- Closes the side pocket that holds a 150 g steel ballast block in a pool cleaner head, for the life of the product.
- Datum: the pocket's outer face. A step 2.9 mm deep, 36.6 x 27.6 mm with 7.3 mm corners, surrounds the pocket and leaves a ledge about 1.7 mm wide.
- The pocket is moulded in ASA.
- A foam pad, 25 x 20 mm and 6 mm thick when free, is stuck to the inner side and presses on the block, about 4 mm away.
- When the head is dropped on its base, the block's 400 N runs parallel to the opening and lands on the pocket's walls.
- Chlorinated water and sun; the block must not come loose or be reached by the owner.
- 30,000 a year.

Since the drop load passes it by, the lid only has to hold the pad's push and stay shut. It is moulded in ASA, the pocket's own resin, so it can be welded on ultrasonically with no screw or glue.

The plate is 36.4 x 27.4 x 2.5 mm and leaves 0.1 mm all round in the step, which locates it for the weld. A ridge runs round the underside, 0.4 mm high with a 90° crest, to gather the weld's energy. It stands 0.75 mm in from the edge, on the middle of the ledge. As it melts, the lid sinks just below the pocket's face.

The inner side is otherwise flat, for the pad. The gate sits beside the pad, clear of the rim, so its stub can't upset the fit.

CAD program (CadQuery, mm):

```python
"""Weight lid. Drawn standing on its energy director, which the weld melts flat on the pocket's ledge.
z = 0 is the plate's underside, 2.5 mm inside the pocket's outer face before the weld; +z points out of the pocket."""

import cadquery as cq

WEIGHT_L = 32
WEIGHT_H = 23
WEIGHT_ROUND = 5
LID_T, LID_STEP, DIRECTOR_H = 2.5, 1.9, 0.4  # the energy director is a 90 degree ridge all round the lid


def pad(length, height, radius, z):
    sketch = cq.Sketch().rect(length, height).vertices().fillet(radius)
    return sketch.moved(cq.Location(cq.Vector(0, 0, z)))


def lid_outline(z=0, play=0):
    grow = LID_STEP + 0.3 + play
    return pad(WEIGHT_L + 2 * grow, WEIGHT_H + 2 * grow, WEIGHT_ROUND + grow, z)


def ridge_side(side):
    middle = 0.2 - LID_STEP / 2
    root = lid_outline(0, middle + side * (DIRECTOR_H + 0.05))
    tip = lid_outline(-DIRECTOR_H, middle + side * 0.05)
    return cq.Workplane("XY").placeSketch(root, tip).loft()


ridge = ridge_side(1).cut(ridge_side(-1))
lid = cq.Workplane("XY").placeSketch(lid_outline()).extrude(LID_T).union(ridge)

result = lid
```
